A toy car's gearbox needs its lid. Positions are x, y from the output axis; heights are from the motor's seat.

- Base rim: 205 × 107 mm, wall 2 mm. Its height is 24 up to x = -54, then ramps to 54.5 at x = -35.
- Posts with 2.4 mm holes, tops 2.5 mm under the rim: (-95.5, 40.5), (-135.5, 12.5), (-110, -42.5), (-31.5, 45.5), (-31, -43), (52, 0). Screws: 2.9 × 13 mm, heads 5.5 mm.
- Pins to steady: 5, 8 and 10 mm at (-113.9, -6.6), (-81.0, -16.3), (-56.0, 11.9), tops at 30.5, 46, 61. Their gears end at 23, 37.5 and 53.5 and need slight end play. The wheels are 48, 55 and 60.2 mm across, with tops at 11, 22.5 and 37; the pinions above them are 18.4, 22 and 34 mm across.
- Output gear: 92.2 mm across, top 53.5, with a 58 mm shoulder passing out.
- Motor screws, 7 mm washers, at (-124.7, 20.8) and (-99.7, 20.8), heads at 5.4, must come out with the lid on.
- Keep grit out. 100,000 a year.

The gears climb toward the output, so the lid climbs with them in three terraces, at 26.5, 41 and 57 mm. That keeps the wall near 2.5 mm and the inside close to the train. It is moulded in glass-filled polypropylene in a straight pull.

Three bosses reach down to 0.5 mm above the gears and set their end play. Their sockets are 0.2 mm loose on the pins, with mouths flared 0.8 mm a side, so that the lid finds all three pins at once. A ring round the 61 mm opening sets the output gear's end play.

Against grit, a 1.5 mm lip sits inside the base's wall and a 16 mm collar surrounds the output.

Two tubes guide the motor screws. They taper from 8 to about 7.5 mm, pass the washers, and end 1.6 mm above the screw heads, so that a screw is guided as it comes out. They are open holes, though, and need caps to keep grit out.

CAD program (CadQuery, mm):

```python
"""Cover."""

import cadquery as cq
from math import acos, atan2, cos, degrees, radians, sin, tan

WALL = 2
FLOOR = 2.5
BOSS_WALL = 1.5
EDGE_R = 1
DRAFT, FINE_DRAFT, STEP_DRAFT, RECESS_DRAFT = 1, 0.6, 2, 10
PLAY, END_FLOAT, CHAMFER = 0.2, 0.5, 0.4  # running fit on the diameter, play along the pins, the mouth of a hole
END_R, NOSE_X, NOSE_R, TAIL_X, TAIL_Y, TAIL_R = 52, 60, 7, -145, 42, (39, 44)
CROWN_X, CROWN_R, CROWN_SLOPE = -46, 80, 4.5  # the bulge beside the third wheel
PILLARS = [(-95.5, 40.5), (-135.5, 12.5), (-110, -42.5), (-31.5, 45.5), (-31, -43), (52, 0)]
RIM_LOW, RIM_HIGH, RAMP_FOOT, RAMP_TOP = 24, 54.5, -54, -35
PILLAR_DROP = 2.5
# gears: module, teeth, shift, high
PINIONS = [(0.8, 10, 0.3, 17), (1.25, 12, 0.4, 23), (1.75, 10, 0.35, 37.5), (3, 9, 0.25, 53.5)]
WHEELS = [(0.8, 58, 0, 11), (1.25, 42, 0, 22.5), (1.75, 33, -0.3, 37), (3, 29, -0.15, 53.5)]
HEADINGS = [-93.5, -16.5, 48.5, -12]  # from each pinion toward its wheel
# pins: d, length, top, boss_d
PINS = [(5, 35, 30.5, 10), (8, 45, 46, 14.5), (10, 55, 61, 15)]
TERRACE, TERRACE_R, VENT_D = 41, 1.2, 3
WHEEL_HOUSE_R, PINION_HOUSE_R, OUTPUT_HOUSE_R = 34.5, (16.5, 22), 50.5
PAD_D, PAD_H = 25, 1.5
OPENING_D, COLLAR_D, COLLAR_BORE, COLLAR_H = 61, 77.5, 73.5, 16
TUBE_BORE, TUBE_WALL, TUBE_END, TUBE_DRAFT = 8, 1, 7, 0.8  # guides that pass the motor screws with their washers
FLARE, FLARE_DEPTH = 0.8, 3  # the sockets' mouths find the pins
SCREW_HOLE, COUNTERBORE = 3.4, 7
LIP = 1.5
MOTOR_HOLE_PITCH = 25
FAR = 200


def polar(r, angle):
    return cq.Vector(r * cos(radians(angle)), r * sin(radians(angle)), 0)


def working_r(gear):
    module, teeth, shift, _ = gear
    return module * (teeth / 2 + shift)


def rim_at(x):
    return RIM_LOW if x < RAMP_FOOT else RIM_HIGH


AXES = [cq.Vector(0, 0, 0)]  # motor, three pins, output
for stage in (3, 2, 1, 0):
    AXES.insert(0, AXES[0] - polar(working_r(PINIONS[stage]) + working_r(WHEELS[stage]), HEADINGS[stage]))
MOTOR_HOLES = [AXES[0] + cq.Vector(side * MOTOR_HOLE_PITCH / 2, 0, 0) for side in (-1, 1)]


def cone(d, start, end, angle=FINE_DRAFT, at=(0, 0)):
    """A drafted boss or hole of diameter d at height start, which narrows toward end."""
    height, at = abs(end - start), cq.Vector(at)
    return cq.Solid.makeCone(
        d / 2,
        d / 2 - height * tan(radians(angle)),
        height,
        cq.Vector(at.x, at.y, start),
        cq.Vector(0, 0, 1 if end > start else -1),
    )


def mouth(d, z, width, depth, at=(0, 0)):
    """The lead-in of a hole d at height z: width a side, and depth up or down."""
    return cone(d + 2 * width, z, z + depth, degrees(atan2(width, abs(depth))), at)


def round_edge(part, d, z):
    return part.edges("%CIRCLE").filter(
        lambda e: abs(e.Center().z - z) < 0.001 and abs(2 * e.radius() - d) < 1.5
    )


def rounded(corners, radii):
    """A closed outline with a radius for each corner; 0 leaves it sharp."""
    outline = cq.Wire.makePolygon(corners, close=True)
    for corner, r in zip(corners, radii):
        if r:
            vertex = min(outline.Vertices(), key=lambda v: (v.Center() - corner).Length)
            outline = outline.fillet2D(r, [vertex])
    return outline


def case_outline(inset=0):
    """The case in plan: two round corners at the motor's end, and a nose on the round of the output."""
    flank = degrees(acos((END_R - NOSE_R) / (NOSE_X - NOSE_R)))
    corner = lambda a, b: polar(END_R / cos(radians(b - a) / 2), (a + b) / 2)  # where two tangents of the round meet
    crown_y = END_R / cos(radians(CROWN_SLOPE)) - CROWN_X * tan(radians(CROWN_SLOPE))
    corners = [
        cq.Vector(TAIL_X, TAIL_Y, 0),
        cq.Vector(TAIL_X, -END_R, 0),
        corner(-90, -flank),
        corner(-flank, flank),
        corner(flank, 90 - CROWN_SLOPE),
        cq.Vector(CROWN_X, crown_y, 0),
    ]
    outline = rounded(corners, [*TAIL_R, END_R, NOSE_R, END_R, CROWN_R])
    if inset:
        outline = outline.offset2D(-inset)[0]
    return cq.Workplane(obj=outline).toPending()


def below_rim(lift=0):
    """All that lies under the stepped joint face, moved up by lift."""
    back = lift * tan(atan2(RIM_HIGH - RIM_LOW, RAMP_TOP - RAMP_FOOT) / 2)
    side = [
        (-FAR, -FAR),
        (FAR, -FAR),
        (FAR, RIM_HIGH + lift),
        (RAMP_TOP - back, RIM_HIGH + lift),
        (RAMP_FOOT - back, RIM_LOW + lift),
        (-FAR, RIM_LOW + lift),
    ]
    radii = [0, 0, 0, 0, 2 * FLOOR - lift, 0]
    outline = rounded([cq.Vector(x, -FAR, z) for x, z in side], radii)
    return cq.Workplane("XZ", obj=outline).toPending().extrude(-2 * FAR)


def terraces(inset=0):
    """The cover's outside as a solid, or with inset the room under it."""
    foot = RIM_LOW - 1
    middle_top, upper_top = TERRACE - inset, RIM_HIGH + FLOOR - inset

    def foot_r(r, top):
        return r - inset + (top - foot) * tan(radians(STEP_DRAFT))

    def house(r, top, at):
        return cone(2 * foot_r(r, top), foot, top, STEP_DRAFT, at)

    slot_r = foot_r(WHEEL_HOUSE_R, middle_top)
    middle = (
        cq.Workplane(origin=(AXES[3].x / 2, AXES[3].y, foot))
        .slot2D(2 * slot_r - AXES[3].x, 2 * slot_r)
        .extrude(middle_top - foot, taper=STEP_DRAFT)
        .union(house(PINION_HOUSE_R[0], middle_top, AXES[2]))
    )
    upper = cq.Workplane(obj=house(OUTPUT_HOUSE_R, upper_top, AXES[4])).union(
        house(PINION_HOUSE_R[1], upper_top, AXES[3])
    )

    body = below_rim(FLOOR - inset)
    for terrace, top in ((middle, middle_top), (upper, upper_top)):
        # the upright corners where two houses meet
        terrace = (
            terrace.edges()
            .filter(lambda e: RIM_LOW < e.Center().z < top - 1 and not is_seam(e, terrace))
            .fillet(FLOOR + inset)
        )
        if not inset:
            terrace = terrace.faces(">Z").edges().fillet(TERRACE_R)
        body = body.union(terrace)
    return body


def is_seam(edge, part):
    """Whether the edge only closes a round face, or joins two faces smoothly."""
    faces = [f for f in part.faces().vals() if any(edge.isSame(e) for e in f.Edges())]
    if len(faces) < 2:
        return True
    middle = edge.positionAt(0.5)
    return faces[0].normalAt(middle).cross(faces[1].normalAt(middle)).Length < 0.01


low, high = RIM_LOW + FLOOR, RIM_HIGH + FLOOR
cover = case_outline().extrude(high).intersect(terraces())
cover = cover.edges().filter(lambda e: e.Center().z > 1).fillet(EDGE_R)
cover = cover.union(cone(PAD_D, low, low + PAD_H, RECESS_DRAFT, AXES[1]))
cover = round_edge(cover, PAD_D, low + PAD_H).fillet(EDGE_R)
cover = cover.cut(terraces(FLOOR)).cut(cone(PAD_D - 2 * FLOOR, RIM_LOW, RIM_LOW + PAD_H, RECESS_DRAFT, AXES[1]))

# a lip inside the base's wall
lip = (
    case_outline(WALL + PLAY + RIM_HIGH * tan(radians(DRAFT)))
    .extrude(RIM_HIGH, taper=-DRAFT)
    .cut(case_outline(2 * WALL).extrude(RIM_HIGH))
    .intersect(below_rim())
    .cut(below_rim(-LIP))
)
cover = cover.union(lip)

cover = cover.union(cone(COLLAR_D, high, high + COLLAR_H, STEP_DRAFT))
cover = cover.cut(cone(COLLAR_BORE, high + COLLAR_H, high))
cover = round_edge(cover, COLLAR_D, high).fillet(EDGE_R)
wheel_high = WHEELS[3][3]
cover = cover.union(cone(OPENING_D + 2 * WALL, RIM_HIGH, wheel_high + END_FLOAT, RECESS_DRAFT))  # thrust ring
cover = cover.cut(cone(OPENING_D, high, wheel_high))

for pin, at, pinion, plate in zip(PINS, AXES[1:], PINIONS[1:], (low + PAD_H, TERRACE, high)):
    d, length, top, boss_d = pin
    socket_end = pinion[3] + END_FLOAT
    cover = cover.union(cone(boss_d, plate, top + FLOOR, STEP_DRAFT, at))
    cover = cover.union(cone(boss_d, plate, socket_end, STEP_DRAFT, at))
    cover = round_edge(cover, boss_d, top + FLOOR).add(round_edge(cover, boss_d, plate)).fillet(EDGE_R)
    socket_top = (at.x, at.y, top + END_FLOAT)
    cover = cover.cut(cq.Workplane(origin=socket_top).circle((d + PLAY) / 2).extrude(-length))
    cover = cover.cut(cq.Workplane(origin=socket_top).circle(VENT_D / 2).extrude(FLOOR))
    cover = cover.cut(mouth(d + PLAY, socket_end, FLARE, FLARE_DEPTH, at))

for at in MOTOR_HOLES:
    cover = cover.union(cone(TUBE_BORE + 2 * TUBE_WALL, low, TUBE_END, TUBE_DRAFT, at))
    cover = cover.cut(cone(TUBE_BORE, low, TUBE_END, TUBE_DRAFT, at))

for x, y in PILLARS:
    rim = rim_at(x)
    cover = cover.union(cone(COUNTERBORE + 2 * BOSS_WALL, rim + 0.5, rim - PILLAR_DROP, RECESS_DRAFT, (x, y)))
    screw_top = (x, y, rim + FLOOR)
    cover = cover.cut(cq.Workplane(origin=screw_top).circle(COUNTERBORE / 2).extrude(-WALL))
    cover = cover.cut(cq.Workplane(origin=screw_top).circle(SCREW_HOLE / 2).extrude(-FAR))
    cover = cover.cut(mouth(COUNTERBORE, rim + FLOOR, CHAMFER, -CHAMFER, (x, y)))

result = cover
```
